- Job: one of two legs that carry a gantry beam over a deck.
- Datum: the top of the foot plate. The beam's underside lies 180 mm above it.
- Foot and beam each hold the post with four M5 screws in a row from front to rear, at 10 and 30 mm to each side of the middle. They enter 11 to 12 mm.
- On one post, a detector plate is held on the outer side by two M5 screws, 99 and 117 mm above the datum and 10 mm in front of the middle.
- Load: up to 80 N down, and 70 N sideways along the beam when the carriage is pushed. The beam should sway less than 0.1 mm.
- Made 60 times a year, for indoor use.

Four screws in a row at 20 mm pitch, and two more on one side, point to a slotted 20 x 80 profile. It has a core hole at each screw's place and a slot where the detector goes, so neither needs milling.

The sideways push bends it over its thin side, where it has about 25,000 mm⁴. Held at both ends, it sways 70 x 180³ / (12 x 69,000 x 25,000) = 0.02 mm. Even with a free upper end it would be 0.08 mm.

The piece is sawn to 180 mm. The four core holes are tapped M5 at both ends, 14 deep, which takes the screws with 2 mm to spare. It is then anodised. Both posts are the same, and the slots on the second one stay free for later fixtures.

The model, in build123d:

```python
"""Post."""

from build123d import *

UP, DOWN = (0, 0, 1), (0, 0, -1)
RIGHT = (1, 0, 0)
BACK = (0, 1, 0)
CUT = Mode.SUBTRACT
PROFILE_T, PROFILE_W, PROFILE_CELLS, CORE_HOLE, SLOT_DEPTH = 20, 80, (-30, -10, 10, 30), 4.2, 6.1
POST_L = 180
POST_THREAD = 14


def ends(size):
    """From and to: a pair as it is, one number to both sides of zero."""
    return tuple(size) if isinstance(size, (tuple, list)) else (-size, size)


def outline(corners, plane=Plane.XY):
    """A sketch through corners (u, v), or (u, v, radius)."""
    with BuildSketch(plane) as sketch:
        Polygon(*[c[:2] for c in corners], align=None)
        for c in corners:
            if len(c) > 2 and c[2]:
                fillet(sketch.vertices().sort_by_distance((c[0], c[1], 0))[0], c[2])
    return sketch.sketch


def prism(axis, corners, span, mode=Mode.ADD):
    """An outline extruded along X (it lies in y, z), Y (x, z) or Z (x, y)."""
    start, end = sorted(ends(span))
    plane, way = {"X": (Plane.YZ.offset(start), RIGHT), "Y": (Plane.XZ.offset(-start), BACK), "Z": (Plane.XY.offset(start), UP)}[axis]
    extrude(outline(corners, plane), end - start, dir=way, mode=mode)


def turned(profile, spots=((0, 0, 0),), way=UP, mode=Mode.ADD):
    """A profile of (diameter, distance along way), revolved at each spot."""
    with BuildPart() as tool:
        revolve(outline([(d / 2, z) for d, z in profile], Plane.XZ), Axis.Z)
    with Locations(*[Plane(origin=spot, z_dir=way).location for spot in spots]):
        add(tool.part, mode=mode)


def stepped(*steps, start=0, bore=0):
    """The profile of a shaft or sleeve: (diameter, where it ends), one after the other."""
    profile = [(bore, start)]
    for d, end in steps:
        profile += [(d, profile[-1][1]), (d, end)]
    return profile + [(bore, steps[-1][1])]


def bore(spots, way, d, depth):
    """Round holes; the M5 threads are drawn as plain holes of 5 mm."""
    turned(stepped((d, depth)), spots, way, CUT)


def profile_section():
    """Outline and hollows of the 20 x 80 profile, the long side first."""
    a, b = PROFILE_W / 2, PROFILE_T / 2
    tee = [(-3.1, 0), (-3.1, 1.8), (-5.5, 1.8), (-5.5, 3.4), (-2.8, SLOT_DEPTH), (2.8, SLOT_DEPTH), (5.5, 3.4), (5.5, 1.8), (3.1, 1.8), (3.1, 0)]
    half = [(1 - a, -b)] + [(c + u, v - b) for c in PROFILE_CELLS for u, v in tee] + [(a - 1, -b), (a, 1 - b)] + [(a - v, u) for u, v in tee] + [(a, b - 1)]
    void = [(2.7, -8.2), (2.7, -6.2), (6.1, -2.8), (6.1, 2.8), (2.7, 6.2), (2.7, 8.2)]
    voids = [[(c + 10 + u, v) for u, v in void + [(-u, -v) for u, v in void]] for c in PROFILE_CELLS[:-1]]
    return half + [(-u, -v) for u, v in half], voids


rim, voids = profile_section()
with BuildPart() as part:
    prism("Z", [(v, u) for u, v in rim], (0, POST_L))
    for void in voids:
        prism("Z", [(v, u) for u, v in void], (0, POST_L), CUT)
    bore([(0, y, 0) for y in PROFILE_CELLS], UP, CORE_HOLE, POST_L)
    bore([(0, y, 0) for y in PROFILE_CELLS], UP, 5, POST_THREAD)
    bore([(0, y, POST_L) for y in PROFILE_CELLS], DOWN, 5, POST_THREAD)

result = part.part
```
